- Base of a table unit that drives a training glove. Datum: table under its centre; x right, y rear, z up.
- Upper shell: meets at z = 26, 135 x 116 mm, corners R 32. In front it reaches down to z = 20 over 62 mm. Its four screw bosses end at (±49, ±36.5, 40).
- Pump mount: two ears at x = −38, y = 6.5 and −34.5, underside z = 19.8.
- Two valves: together 20 x 30.2 x 15 mm, centred at (45, −14, 21); clamp screws at x = 39.5, y = 6 and −34, z = 29.9.
- Battery: 68 x 37.2 x 18.6 mm, 96 g, centred at y = 34.5; clamp screws at (±38.5, 34.5, 24.4).
- Vent valve: 20 x 10 x 12 mm, centred at (−29.5, −47, 26).
- Air socket: 6.4 mm neck at (0, −50, 26), pushed rearwards with 50 N.
- Charging socket: 8 mm, right wall, y = 15, z = 16.
- Four 12 mm feet. The motor needs cooling air, the valves take in and let out air inside the unit, and a buzzer must be heard.
- Screws: ten tapping screws, 2.9 x 9.5 mm, four of them for the case.
- Drop: 500 mm. 30,000 a year.

So many supports at different heights suit one ABS moulding, drafted to leave the mould along z. Walls are 2.4 mm. A lip 1.1 mm thick and 2.5 mm high locates the upper shell.

The case screws go up through four wells to z = 40, and the feet cover their mouths. Bosses for the pump and the clamps are cored from below, so no thick lump sinks the floor. On the pump's two, collars 2 mm high limit how far the ears are squeezed.

In a drop the battery's 96 g is the heaviest thing inside. In front of it stand two ribs, 12 mm wide and 1.5 thick, each braced by two gussets 12 mm long. Behind it, two small ribs end in the rounded wall. The air socket's neck drops into an open-topped cradle with gussets 9 mm long against the plug's push.

Seventeen slots of 22 x 2 mm in the floor let the motor cool. A slide forms the charging socket's hole.

The part in FreeCAD (millimetres):

```python
"""Lower shell."""

import math
import FreeCAD as App
import Part
from FreeCAD import Vector

UNIT_W = 135
UNIT_D = 116
UNIT_R = 32
UNIT_BOTTOM = 2
UNIT_SEAM = 26
UNIT_DRAFT = 2
BOTTOM_R = 7
WALL, LIP_T, LIP_H, RIB, RIB_DRAFT, PLAY = 2.4, 1.1, 2.5, 1.5, 0.5, 0.2
FLOOR = UNIT_BOTTOM + WALL
TONGUE_W = 62
TONGUE_LOW = 20
CASE_SCREWS, WELL_D, WELL_TOP = [(49 * s, 36.5 * t) for s in (-1, 1) for t in (-1, 1)], 7, 40
FOOT_D, FOOT_H = 12, 3
PILOT_D = 2.3
PILOT_DEEP = 8.5
CLEAR_D = 3.2
BOSS_D = 6.4
BOSS_CORE_D = 3.4
PUMP_AT = (-4, -14, 21)
PUMP_L = 25
SLEEVE_L = 18
EAR_SPAN = 41
EAR_T = 2.4
SLEEVE_X = PUMP_AT[0] - PUMP_L - SLEEVE_L / 2  # against the head, which puts the ears at the pump's centre of mass
EAR_BOSS_D, EAR_COLLAR_D, EAR_COLLAR_H = 7, 4.8, 2  # the washer stops on the collar and squeezes the ear by 17 %
SOLENOID_X, SOLENOID_Z, SOLENOID_PITCH, SOLENOID_W, SOLENOID_L, SOLENOID_HEAD = 31, PUMP_AT[2], 15.2, 15, 20, 8
VENT_VALVE_W, VENT_VALVE_H, VENT_VALVE_L, VENT_PIPE_L = 10, 12, 20, 14
VALVE_CLAMP_X = 39.5
VALVE_CLAMP_SPAN = 40
FOAM_FITTED = 1.4
CELL_D = 18.6
PACK_L = 68
PACK_Y = 34.5
PACK_CLAMP_SPAN = 77
PACK_RIB_XS, PACK_GUSSET_L, PACK_GUSSET_PITCH = (-14, 14), 12, 8  # two gussets brace each rib in front of the battery, which stops it when the unit is dropped
SOCKET_Y = -55.5
SOCKET_L = 4.4
SOCKET_NECK_D = 6.4
SOCKET_ARM_Y, SOCKET_ARM = 8.5, 4.5  # its side barbs lead to the suction valve and the vent valve
GUSSET_L = 9  # behind the socket's cradle: 17 MPa when the plug is pushed with 50 N
VENT_X, VENT_PITCH, VENTS, VENT_L, VENT_W = -14, 4.5, 17, 22, 2  # in the floor
JACK_Y, JACK_Z, JACK_D = 15, 16, 8


def tan(degrees):
    return math.tan(math.radians(degrees))


def post(d, low, high, draft=RIB_DRAFT):
    """A boss of diameter d at high, which widens towards low."""
    height = abs(high - low)
    return Part.makeCone(d / 2 + height * tan(draft), d / 2, height, Vector(0, 0, low), Vector(0, 0, high - low))


def rib(width, depth, low, high):
    """A drafted rib, width by depth at low."""
    inset = (high - low) * tan(RIB_DRAFT)
    outlines = []
    for x, y, z in ((width / 2, depth / 2, low), (width / 2 - inset, depth / 2 - inset, high)):
        outlines.append(Part.makePolygon([Vector(-x, -y, z), Vector(x, -y, z), Vector(x, y, z), Vector(-x, y, z), Vector(-x, -y, z)]))
    return Part.makeLoft(outlines, True, True)


def unit_plan(z, inset):
    r = UNIT_R - inset
    x, y = UNIT_W / 2 - UNIT_R, UNIT_D / 2 - UNIT_R
    corners = ((x, y, 0), (-x, y, 90), (-x, -y, 180), (x, -y, 270))
    arcs = [Part.makeCircle(r, Vector(cx, cy, z), Vector(0, 0, 1), start, start + 90) for cx, cy, start in corners]
    edges = []
    for i, arc in enumerate(arcs):
        edges += [arc, Part.makeLine(arc.Vertexes[-1].Point, arcs[(i + 1) % 4].Vertexes[0].Point)]
    return Part.Wire(edges)


def lower_body(inset, bottom):
    drawn_in = (UNIT_SEAM - bottom) * tan(UNIT_DRAFT)
    body = Part.makeLoft([unit_plan(bottom, inset + drawn_in), unit_plan(UNIT_SEAM, inset)], True, True)
    return body.makeFillet(BOTTOM_R - inset, [e for e in body.Edges if e.CenterOfMass.z < bottom + 0.01])


def tongue(gap=0):
    """The part of the front wall where the upper shell reaches down, drawn out forwards."""
    half, low = TONGUE_W / 2 + gap, TONGUE_LOW - gap
    y = -(UNIT_D / 2 - WALL - 1)
    points = [(half + 1.5, UNIT_SEAM + 3), (-half - 1.5, UNIT_SEAM + 3), (3 - half, low), (half - 3, low)]
    front = Part.makePolygon([Vector(x, y, z) for x, z in points + points[:1]])
    prism = Part.Face(front).extrude(Vector(0, -UNIT_D / 2, 0))
    return prism.makeFillet(2, [e for e in prism.Edges if e.CenterOfMass.z < low + 0.01 and e.BoundBox.YLength > 1])


VENT_VALVE_X, VENT_VALVE_Y = -SOCKET_ARM - VENT_PIPE_L - 1 - VENT_VALVE_L / 2, SOCKET_Y + SOCKET_ARM_Y
PACK_TOP = FLOOR + CELL_D
SOLENOID_TOP = SOLENOID_Z + SOLENOID_W / 2
SLEEVE_SCREWS = [(SLEEVE_X, PUMP_AT[1] + s * EAR_SPAN / 2) for s in (-1, 1)]
VALVE_SCREWS = [(VALVE_CLAMP_X, PUMP_AT[1] + s * VALVE_CLAMP_SPAN / 2) for s in (-1, 1)]
PACK_SCREWS = [(s * PACK_CLAMP_SPAN / 2, PACK_Y) for s in (-1, 1)]
EAR_UNDER, VALVE_CLAMP_Z, PACK_CLAMP_Z = PUMP_AT[2] - EAR_T / 2, SOLENOID_TOP + FOAM_FITTED, PACK_TOP + FOAM_FITTED
INNER_BOSSES = [(x, y, top) for spots, top in ((SLEEVE_SCREWS, EAR_UNDER), (VALVE_SCREWS, VALVE_CLAMP_Z), (PACK_SCREWS, PACK_CLAMP_Z)) for x, y in spots]

root = FLOOR - 0.5
frame_x = SOLENOID_X + SOLENOID_HEAD / 2
cradle_y = SOCKET_Y + SOCKET_L + RIB / 2
shell = lower_body(0, UNIT_BOTTOM).cut(lower_body(WALL, FLOOR))
lip = Part.Face(unit_plan(UNIT_SEAM, WALL - LIP_T)).extrude(Vector(0, 0, LIP_H))
lip = lip.cut(Part.Face(unit_plan(UNIT_SEAM, WALL)).extrude(Vector(0, 0, LIP_H)))
shell = shell.fuse(lip).removeSplitter()
shell = shell.cut(tongue(PLAY))

# screw wells, closed by the feet
well, bore = post(WELL_D + 2.4, root, WELL_TOP), post(WELL_D - 0.6, UNIT_BOTTOM, WELL_TOP - WALL)
for x, y in CASE_SCREWS:
    spot = Vector(x, y, 0)
    shell = shell.fuse(well.translated(spot))
    shell = shell.cut(bore.translated(spot))
    shell = shell.cut(Part.makeCylinder(CLEAR_D / 2, WELL_TOP, spot))
    shell = shell.cut(Part.makeCylinder(FOOT_D / 2 + 0.3, FOOT_H, spot))

# bosses for the pump sleeve and the two clamps, cored from below
for x, y, top in INNER_BOSSES:
    spot = Vector(x, y, 0)
    shell = shell.fuse(post(EAR_BOSS_D if (x, y) in SLEEVE_SCREWS else BOSS_D - 0.6, root, top).translated(spot))
    shell = shell.cut(post(PILOT_D - 0.1, top, top - PILOT_DEEP).translated(spot))
    shell = shell.cut(post(BOSS_CORE_D, UNIT_BOTTOM, top - PILOT_DEEP - RIB).translated(spot))
    shell = shell.cut(Part.makeCone(PILOT_D / 2, PILOT_D / 2 + 0.4, 0.4, Vector(x, y, top - 0.4)))
for x, y in SLEEVE_SCREWS:
    spot = Vector(x, y, EAR_UNDER)
    collar = Part.makeCylinder(EAR_COLLAR_D / 2, EAR_COLLAR_H, spot)
    shell = shell.fuse(collar.cut(Part.makeCylinder(PILOT_D / 2 + 0.4, EAR_COLLAR_H, spot)))

# ribs that bed the solenoid valves and the battery
span, bed = SOLENOID_PITCH + SOLENOID_W, SOLENOID_Z - SOLENOID_W / 2
ribs = [((frame_x + x, PUMP_AT[1]), RIB, span - 1, bed) for x in (4, SOLENOID_L - 4)]
ribs += [((frame_x + SOLENOID_L + RIB / 2 + 0.1, PUMP_AT[1]), RIB, span - 4, bed + 3), ((frame_x - RIB / 2 - 0.1, PUMP_AT[1]), RIB, span - 4, bed + 1.5)]
ribs += [((frame_x + 18, PUMP_AT[1] + s * (span + RIB + 0.2) / 2), 3.5, RIB, bed + 4) for s in (-1, 1)]
stop_y, stop_top = PACK_Y - CELL_D - RIB / 2 - 0.1, FLOOR + CELL_D / 2 + 1
ribs += [((x, stop_y), 12, RIB, stop_top) for x in PACK_RIB_XS]
ribs += [((x + s * PACK_GUSSET_PITCH / 2, stop_y - PACK_GUSSET_L / 2), RIB, PACK_GUSSET_L, stop_top) for x in PACK_RIB_XS for s in (-1, 1)]
ribs += [((s * (PACK_L + RIB + 0.2) / 2, PACK_Y + t * 11), RIB, 8, FLOOR + 8) for s in (-1, 1) for t in (-1, 1)]
# cradle of the air socket
ribs += [((0, cradle_y), 14, RIB, UNIT_SEAM + 3)] + [((x, cradle_y + GUSSET_L / 2), RIB, GUSSET_L, UNIT_SEAM - 3) for x in (-5.8, 5.8)]
# cradles of the vent valve, and its end stop
vent_low = UNIT_SEAM - VENT_VALVE_H / 2
ribs += [((VENT_VALVE_X + x, VENT_VALVE_Y), RIB, VENT_VALVE_W + 3.2, vent_low + 4) for x in (-5, 5)]
ribs += [((VENT_VALVE_X - (VENT_VALVE_L + RIB) / 2, VENT_VALVE_Y), RIB, 5, vent_low + 2)]
for (x, y), width, depth, top in ribs:
    shell = shell.fuse(rib(width, depth, root, top).translated(Vector(x, y, 0)))
rear_stop = rib(RIB, 2.8, root, stop_top)
within = lower_body(WALL / 2, root)
for x in PACK_RIB_XS:  # the ribs behind the battery end within the rounded wall
    shell = shell.fuse(rear_stop.translated(Vector(x, PACK_Y + CELL_D + 1.5, 0)).common(within))
shell = shell.removeSplitter()

length, width = VENT_VALVE_L - 2, VENT_VALVE_W + 0.2
shell = shell.cut(Part.makeBox(length, width, VENT_VALVE_H, Vector(VENT_VALVE_X - length / 2, VENT_VALVE_Y - width / 2, vent_low)))

r, y = SOCKET_NECK_D / 2 + 0.05, cradle_y - RIB
round_end = Part.Arc(Vector(-r, y, UNIT_SEAM), Vector(0, y, UNIT_SEAM - r), Vector(r, y, UNIT_SEAM)).toShape()
sides = Part.makePolygon([Vector(r, y, UNIT_SEAM), Vector(r, y, UNIT_SEAM + 5), Vector(-r, y, UNIT_SEAM + 5), Vector(-r, y, UNIT_SEAM)])
shell = shell.cut(Part.Face(Part.Wire([round_end] + sides.Edges)).extrude(Vector(0, 2 * RIB, 0)))

# the motor cools, the valves breathe and the buzzer sounds through these slots
r, half = VENT_W / 2, (VENT_L - VENT_W) / 2
slot = Part.Face(Part.Wire([
    Part.makeCircle(r, Vector(0, half, 0), Vector(0, 0, 1), 0, 180),
    Part.makeLine(Vector(-r, half, 0), Vector(-r, -half, 0)),
    Part.makeCircle(r, Vector(0, -half, 0), Vector(0, 0, 1), 180, 360),
    Part.makeLine(Vector(r, -half, 0), Vector(r, half, 0)),
])).extrude(Vector(0, 0, WALL))
for i in range(VENTS):
    shell = shell.cut(slot.translated(Vector(VENT_X + (i - (VENTS - 1) / 2) * VENT_PITCH, PUMP_AT[1], UNIT_BOTTOM)))

shell = shell.cut(Part.makeCylinder(JACK_D / 2 + 0.2, 4 * WALL, Vector(UNIT_W / 2 - 2 * WALL, JACK_Y, JACK_Z), Vector(1, 0, 0)))

result = shell.removeSplitter()
Part.show(result)
```
